Only this disposable tip touches the sample when a hand pipette draws 10 to 100 µL, so the user must see the liquid, and it has to stay well clear of the pipette. Measured from the mouth, the pipette's cone goes 7 mm in; it is 4.75 mm across its end and widens 0.07 mm per mm, and the usual bore to suit it is 5.2 mm at the mouth, narrowing at the same rate. Tips hang in 5.8 mm rack holes by a collar 7 mm across and 10 mm high, are pushed on there with 50 N, and are thrown off by a sleeve of 5.87 mm bore that presses on the collar's top with up to 100 N; one goes in each box, 50,000 a year, and it should survive steam at 121 °C.

Sealing comes from the taper: 7 mm down, the bore is 4.71 mm and the cone 4.75 mm, so the collar stretches by 0.04 mm. Medical polypropylene gives that much without cracking, stands the steam and is clear enough to show the liquid.

The tip is 52.5 mm long, with a 0.5 mm orifice. 100 µL fills it to about 29 mm, while the cone ends at 45.5 mm, which leaves 16.5 mm of air between.

The collar's wall is about 1 mm thick because it takes the forces. Ejecting at 100 N presses on 11.4 mm² of its top, 8.8 MPa. In the rack, its 6.5 mm foot rests round the hole on 6.8 mm², 7.4 MPa at 50 N. Below it the wall thins to 0.45 mm and reaches 0.3 mm at the orifice.

Eight ribs under the collar measure 5.7 mm across. They centre the tip in the 5.8 mm hole. It is injection moulded round a tapered core.

The part in FreeCAD (millimetres):

```python
"""Tip, upright: z is 0 at the orifice, and the mouth is on top at TIP_L."""

import FreeCAD as App
import Part
from FreeCAD import Vector

TIP_L, TIP_MOUTH, TIP_COLLAR_D, TIP_COLLAR_L, TIP_RIB_L, TIP_RIBS = 52.5, 5.2, 7, 10, 5, 8
CONE_TAPER = 0.07
TIP_HOLE = 5.8  # the rack's hole, which the ribs pass


def polygon(*points, y=0):
    """A face through points (x, z), upright at y."""
    corners = [Vector(x, y, z) for x, z in points]
    return Part.Face(Part.makePolygon(corners + corners[:1]))


def spin(*points):
    """Revolves a profile of (radius, height) points about the upright axis."""
    return polygon(*points).revolve(Vector(0, 0, 0), Vector(0, 0, 1), 360)


shoulder, mouth = TIP_L - TIP_COLLAR_L, TIP_MOUTH / 2
low = shoulder - TIP_RIB_L

body = spin((0, 0), (0.55, 0), (2.55, low), (2.7, shoulder), (TIP_COLLAR_D / 2 - 0.25, shoulder), (TIP_COLLAR_D / 2, TIP_L), (0, TIP_L))

rib = polygon((2.2, low), (TIP_HOLE / 2 - 0.15, low), (TIP_HOLE / 2 - 0.05, shoulder), (2.2, shoulder), y=-0.3).extrude(Vector(0, 0.6, 0))
ribs = [rib.rotated(Vector(0, 0, 0), Vector(0, 0, 1), 360 * k / TIP_RIBS) for k in range(TIP_RIBS)]
body = body.multiFuse(ribs).removeSplitter()

bore = spin((0, 0), (0.25, 0), (2.1, low), (mouth - CONE_TAPER * TIP_COLLAR_L / 2, shoulder), (mouth, TIP_L), (0, TIP_L))

result = body.cut(bore)
Part.show(result)
```
